Three motor leads, 2.8 mm each, drop through a slot in a drone's motor plate, and the cut metal edge would wear through their insulation in vibration. I need a liner for that slot.

The plate is 3 mm thick, and the slot is 18 x 8 mm with round ends. The leads pass side by side along its length, 3 mm apart between centres, starting 6.8 mm to one side of the slot's centre and ending 2 mm to the other. The motor's base lies flat on the plate's upper face, so nothing may stand above it. Underneath, a clamp stands 8 mm from the slot's long centre line on one side and a controller 10 mm on the other, with at least 5 mm free below.

The leads hang straight for 18 mm below the plate, then turn sharply up to the controller. It is wet and warm there. Quantity: 480 a year, eight to a drone.

Only the underside is free, so the liner goes in from below: a thin sleeve with a flange, bonded to the plate. Nylon is tough and kind to insulation. At this size it prints well in powder, many to a batch.

The sleeve is 17.6 x 7.6 mm outside, 0.2 mm clear of the slot all round. It is 2.8 mm long, so it ends 0.2 mm below the motor's base and cannot lift it.

A 1 mm wall leaves an opening of 15.6 x 5.6 mm. The leads take 8.8 x 2.8 mm of that and keep 1 mm from the nearer end.

The flange is 21 x 11 mm and 1.2 mm thick. It covers the slot's edge by 1.5 mm and stays 2.5 mm from the clamp. Its inner rim is rounded by 1 mm, because the leads hang in a loop below it and would rub there as they shake.

CAD program (FreeCAD, mm):

```python
"""Lead guard. Lines the motor plate's slot from below. Drawn upside down: z = 0 is the plate's underside, the flange stands on it and the sleeve points to -z."""

import FreeCAD as App
import Part
from FreeCAD import Vector

EDGE_PLAY = 0.2
EDGE_WALL = 1
EDGE_FLANGE = 1.2
MOUNT_T = 3
LEAD_SLOT = (18, 8)


def slot(grow, bottom, top):
    """The lead slot, grown all round, as a solid from bottom to top."""
    r = LEAD_SLOT[1] / 2 + grow
    y = (LEAD_SLOT[0] - LEAD_SLOT[1]) / 2
    a, b = Vector(r, -y, bottom), Vector(r, y, bottom)
    c, d = Vector(-r, y, bottom), Vector(-r, -y, bottom)
    wire = Part.Wire([
        Part.LineSegment(a, b).toShape(),
        Part.Arc(b, Vector(0, y + r, bottom), c).toShape(),
        Part.LineSegment(c, d).toShape(),
        Part.Arc(d, Vector(0, -y - r, bottom), a).toShape(),
    ])
    return Part.Face(wire).extrude(Vector(0, 0, top - bottom))


flange = slot(1.5, 0, EDGE_FLANGE)
sleeve = slot(-EDGE_PLAY, EDGE_PLAY - MOUNT_T, 0)
opening = slot(-EDGE_PLAY - EDGE_WALL, -MOUNT_T, MOUNT_T)
guard = flange.fuse(sleeve).removeSplitter().cut(opening)

# the opening's rim on top of the flange
rim = [
    e for e in guard.Edges
    if e.BoundBox.ZMin > EDGE_FLANGE - 0.01
    and e.BoundBox.XMin > -LEAD_SLOT[1] / 2
    and e.BoundBox.XMax < LEAD_SLOT[1] / 2
]
guard = guard.makeFillet(EDGE_WALL, rim)

result = guard
Part.show(result)
```
